Two of these close the ends of a cross bore in a pool cleaner's body, with a steel weight shut in between. That makes 60,000 a year.

Take the end face of the body's boss as zero, outward positive. The boss is 32 mm across and made of rigid PVC. In its face is a recess 29.2 mm in diameter and 3.2 mm deep. The weight is 26 mm in diameter; its end is a dome of 13.1 mm radius centred on the zero plane, cut flat at 11 mm. Leave it a little room.

The closure is permanent and keeps pool water out. The only steady load is the 0.14 kg weight when the head lies on its side. The cap is exposed to sun and chlorine, may rub on a vinyl liner, and must not stand out more than 20 mm.

A permanent, tight joint to a PVC body suggests the same material and solvent cement, so the cap is injection moulded in PVC.

Outside it is a half sphere of 16 mm radius. It runs flush into the 32 mm boss and has no edge to catch a liner. Inside, a 13.4 mm radius clears the weight's dome by 0.3 mm. That leaves a 2.6 mm wall.

A spigot 29.0 mm in diameter and 3 mm long enters the recess, with 0.1 mm a side for cement and 0.2 mm left at the bottom, so the cap seats on the boss's face. Less the 0.3 mm chamfer at its end, the cemented band is 2.7 mm long and about 246 mm²; the weight's 1.4 N is nothing to it. Dome and spigot both leave a mould that parts at the rim.

The part in CadQuery (millimetres):

```python
"""Ballast cap."""

import math

import cadquery as cq

CEMENT = 0.1  # play of cemented seats, a side
BOSS_R = 16
CAP_WALL, CAP_SPIGOT, CAP_SEAT_R = 2.6, 3, 14.6

inner, spigot = BOSS_R - CAP_WALL, CAP_SEAT_R - CEMENT
diagonal = math.sqrt(0.5)
cap = (
    cq.Workplane("XZ")
    .moveTo(BOSS_R, 0)
    .threePointArc((BOSS_R * diagonal, BOSS_R * diagonal), (0, BOSS_R))
    .lineTo(0, inner)
    .threePointArc((inner * diagonal, inner * diagonal), (inner, 0))
    .lineTo(inner + 0.05, -CAP_SPIGOT)
    .lineTo(spigot - 0.3, -CAP_SPIGOT)
    .lineTo(spigot, 0.3 - CAP_SPIGOT)
    .lineTo(spigot, 0)
    .close()
    .revolve(360, (0, 0), (0, 1))
)

result = cap
```
